- The moving post of a lift, with a robot arm on its top.
- Heights from its lower end: a ball nut's plate is fixed at 0, and the arm's seat at 906 mm.
- It is guided on two opposite sides by carriages whose faces are 192 mm apart, centred 1 and 147 mm up. Steel pads at least 12 mm thick go between post and carriages.
- Load at the seat: 770 N m from the stretched arm, in any direction, 1,150 N m in a hard stop, and 860 N down.
- The arm reaches 1,860 mm, and the post's own bending may lower its end by 0.5 mm at most.
- All neighbours are welded on.
- 200 a year, indoors.

Stiffness rules here, not strength. Above the upper carriages 759 mm of post stand free, and any tilt at the top is multiplied by 1,860 mm of reach.

The arm turns, so the post must be equally stiff both ways, and its sides must be flat for the pads. That asks for square tube. With 160 x 160 x 6 mm the second moment is about 14 million mm⁴. The tilt is 770,000 x 759 / (210,000 x 14 million) = 0.0002 rad, which lowers the arm's end by 0.37 mm. Even 1,150 N m gives under 7 MPa.

At 160 mm wide it leaves 16 mm a side for the pads. S235 welds well, and a higher grade would be no stiffer. The tube is only sawn, to 906 mm. It has no holes and no milled faces, since the plates welded to it carry every exact surface.

The model, in OpenSCAD:

```openscad
// Column. z = 0 is at half its length, so its lower end is at z = -453; COLUMN_Z and SEAT_Z are the heights of its ends above the floor.

$fn = 96;

COLUMN = 160;
COLUMN_WALL = 6;
COLUMN_Z = 293;
SEAT_Z = 1199;
EPS = 0.01;

module rounded_square(width, height, radius) {
    offset(r = radius)
        square([width - 2 * radius, height - 2 * radius], center = true);
}

// Sawn at both ends.
module box_tube(width, height, wall, length) {
    difference() {
        linear_extrude(height = length, center = true)
            rounded_square(width, height, 2 * wall);
        linear_extrude(height = length + 2 * EPS, center = true)
            rounded_square(width - 2 * wall, height - 2 * wall, wall);
    }
}

box_tube(COLUMN, COLUMN, COLUMN_WALL, SEAT_Z - COLUMN_Z);
```
